- One long side of a spectrophotometer's sample chamber. It keeps spills from the optics beside it, and stiffens the chassis floor.
- Datum: chamber middle x, instrument's rear face y, bench z (mm).
- Chamber face at x -65; optics lie beyond it, their base's edge at x -73.5 and no lower than z 29.
- Chassis: floor top z 21; rear wall's inner face y 5.2, front wall's y 529.
- M4 points: floor (-83, y 55/280/480); front wall (-83, z 140).
- A foam sheet presses on the chamber face from z 28 to 31, under the chamber floor. A lid track passes above z 174.5, but beyond x -78 it reaches down to z 169, as far forward as y 528.7. Its cross beam, at y 285 to 288, hangs to z 162.5 inside the chamber and ends at x -64.
- The rear panel's tab reaches in over the wall's rear end to y 10, at z 170.8 to 172.
- Light, under 14 mm across, crosses at y 446, z 108, through a 22 mm glass disc bonded on the optics side.
- A 3 mm cable crosses at y 110, below the foam.
- Wiped with 70% ethanol. 2,000 a year.

The chamber side has to be plain, so that foam can seal against it and a cloth can wipe it. All three flanges therefore turn away from the chamber: a foot for the floor screws, a front flange for the front wall, and a narrow top flange that stiffens the edge.

Laser-cut and bent DC01 of 1.2 mm is enough, because the wall works on edge as a beam 153 mm tall. The foot reaches x -89 and lies under the optical base, where even a screw head stays below z 29.

Foot and top flange stop short of the front flange, which leaves the corners open for bending. The wall ends 0.6 mm before the rear wall, for tolerance. A 16 mm hole passes the light and leaves a 3 mm ring for bonding the glass. The cable's notch is 12 mm wide and ends at z 28, just under the foam. Powder coat covers the steel.

CAD program (CadQuery, mm):

```python
"""Inner wall."""

import cadquery as cq

DEPTH = 567
HEIGHT = 196
TOP = 185
NOSE_R = 25
NOSE_Z = TOP - NOSE_R
SEAM = DEPTH - (HEIGHT - NOSE_Z)  # outer face of the chassis' front wall
WELL_HALF = 65
WELL_TOP = 174
THICK, THIN = 2, 1.2
CHASSIS_Z = 19
FLOOR = CHASSIS_Z + THICK
DIMPLE_H = 2
REAR = THIN + DIMPLE_H  # outer face of the chassis' rear wall
WELL_SCREWS = [(-83, y) for y in (55, 280, 480)]
WELL_TIE = (-83, 140)  # the well's walls hold the front wall square, and it holds them apart
WELL_FLOOR = 33
CABLE_WAY_Y = 110
CLEAR_M4 = 4.5
SHEET_PLAY = 0.6
BEAM_Y, BEAM_Z = 446, 108
WELL_PORT = 16
FOAM_T = 3

web, tip = -WELL_HALF, -(WELL_HALF + 24)  # the web's face towards the well, the edge of the foot and the front flange
back = web - THIN
start, end = REAR + THICK + SHEET_PLAY, SEAM - THICK

# web with the bottom and top flanges
channel = (
    cq.Workplane("XZ", origin=(0, SEAM - 6, 0))
    .polyline([
        (tip, FLOOR),
        (web, FLOOR),
        (web, WELL_TOP),
        (web - 8, WELL_TOP),
        (web - 8, WELL_TOP - THIN),
        (back, WELL_TOP - THIN),
        (back, FLOOR + THIN),
        (tip, FLOOR + THIN),
    ])
    .close()
    .extrude(SEAM - 18)
)
channel = channel.edges("|Y").edges(">>X[-2]").fillet(THIN)
channel = channel.edges("|Y").edges(">X").fillet(2 * THIN)

# web with the front flange
angle = (
    cq.Workplane("XY", origin=(0, 0, FLOOR + 6))
    .polyline([
        (web, start),
        (web, end),
        (tip, end),
        (tip, end - THIN),
        (back, end - THIN),
        (back, start),
    ])
    .close()
    .extrude(WELL_TOP - FLOOR - 12)
)
angle = angle.edges("|Z").edges(">>X[-2]").edges(">Y").fillet(THIN)
angle = angle.edges("|Z").edges(">X").edges(">Y").fillet(2 * THIN)

cable_way = cq.Workplane("XY").box(
    35, 12, WELL_FLOOR - THICK - FOAM_T, centered=False
).translate((-95, CABLE_WAY_Y - 6, 0))

screws = (
    cq.Workplane("XY", origin=(0, 0, FLOOR))
    .pushPoints(WELL_SCREWS)
    .circle(CLEAR_M4 / 2)
    .extrude(12, both=True)
)
tie = (
    cq.Workplane("XZ", origin=(0, end, 0))
    .center(*WELL_TIE)
    .circle(CLEAR_M4 / 2)
    .extrude(12, both=True)
)
port = (
    cq.Workplane("YZ", origin=(web, 0, 0))
    .center(BEAM_Y, BEAM_Z)
    .circle(WELL_PORT / 2)
    .extrude(12, both=True)
)

result = channel.union(angle).cut(cable_way).cut(screws).cut(tie).cut(port)
```
